- Left side and door jamb of a robot's goods compartment, which must hold spills and wipe clean.
- Datum: top of the compartment's floor, midway between the four uprights; x left, y rear, z up (mm).
- Uprights touch its outer side at x 150, centred at y ±147. Each is drilled for M5 at z 46, 106, 356 and 416. At the rear upright these studs come from two hinge brackets inside, one behind each hinge.
- Floor at z 0, roof at z 461, front panel at y -118 and a shelf at z 236 are joined to it without gaps.
- Body cover: inner face at y 197, with M4 screws at x 141, z 24, 196 and 438.
- Hinges: M4 studs at x 135.5, z 61, 91, 371 and 401. The door's edge is at x 122.
- Load: 100 N, half of the goods. The brackets carry the door.
- 200 a year.

Disinfectant and spills call for stainless steel, and joints without gaps call for welding. I use 304 sheet, 1 mm thick, laser cut with all its holes and bent once.

That bend makes the jamb: at y 197 the sheet turns inward to x 126, which backs the body cover and leaves 4 mm beside the door. Wall and jamb in one piece save a seam where hands and cloths pass.

Forward, the sheet runs on past the front panel to y -156, so that it reaches the front upright. Four 5 mm holes there take self-clinching studs, which lie ahead of the front panel and so outside the compartment. The rear four are 5.5 mm, to let the brackets' studs through. Over eight studs, 100 N is 13 N each.

The jamb has three 5.4 mm holes for clinch nuts and four of 4.5 for the hinges.

The model, in CadQuery:

```python
"""Left bay wall."""

import cadquery as cq

WALL = 3  # thickness of the body cover
FACE_Y = 200  # outer face of the body cover
HINGE_X = 123.5
HINGE_Z = (650, 960)
HINGE_PITCH = 30
HINGE_REACH = 12
PROFILE = 20
UPRIGHT_X = 160
UPRIGHT_Y = 147
BAY_T = 1
JAMB_X = 126
FLOOR_Z = 574
BAY_TOP = 1035
BAY_HALF = UPRIGHT_X - PROFILE / 2
BAY_STUD_PITCH = 60
JAMB_SCREW_X = 141
JAMB_SCREW_Z = (598, 770, 1012)

HINGE_STUD_Z = [z + end * HINGE_PITCH / 2 for z in HINGE_Z for end in (-1, 1)]
BAY_STUD_Z = [z + end * BAY_STUD_PITCH / 2 for z in HINGE_Z for end in (-1, 1)]
HINGE_STUD_X = HINGE_X + HINGE_REACH

x, y = BAY_HALF, FACE_Y - WALL
on_wall = cq.Workplane("YZ", origin=(x, 0, -FLOOR_Z))
on_jamb = cq.Workplane("XZ", origin=(0, y, -FLOOR_Z))


def drill(plane, places, diameter, depth):
    """Drills that run from the outer face of the sheet into the bay."""
    return plane.pushPoints(places).circle(diameter / 2)


part = (
    cq.Workplane("XY")
    .moveTo(x, -UPRIGHT_Y - 9)
    .lineTo(x, y - 2 * BAY_T)
    .tangentArcPoint((x - 2 * BAY_T, y), relative=False)
    .lineTo(JAMB_X, y)
    .lineTo(JAMB_X, y - BAY_T)
    .lineTo(x - 2 * BAY_T, y - BAY_T)
    .tangentArcPoint((x - BAY_T, y - 2 * BAY_T), relative=False)
    .lineTo(x - BAY_T, -UPRIGHT_Y - 9)
    .close()
    .extrude(BAY_TOP - FLOOR_Z)
)
part = part.cut(drill(on_wall, [(-UPRIGHT_Y, z) for z in BAY_STUD_Z], 5, 2).extrude(-2))
part = part.cut(drill(on_wall, [(UPRIGHT_Y, z) for z in BAY_STUD_Z], 5.5, 2).extrude(-2))
part = part.cut(drill(on_jamb, [(JAMB_SCREW_X, z) for z in JAMB_SCREW_Z], 5.4, 2).extrude(2))
part = part.cut(drill(on_jamb, [(HINGE_STUD_X, z) for z in HINGE_STUD_Z], 4.5, 2).extrude(2))

result = part
```
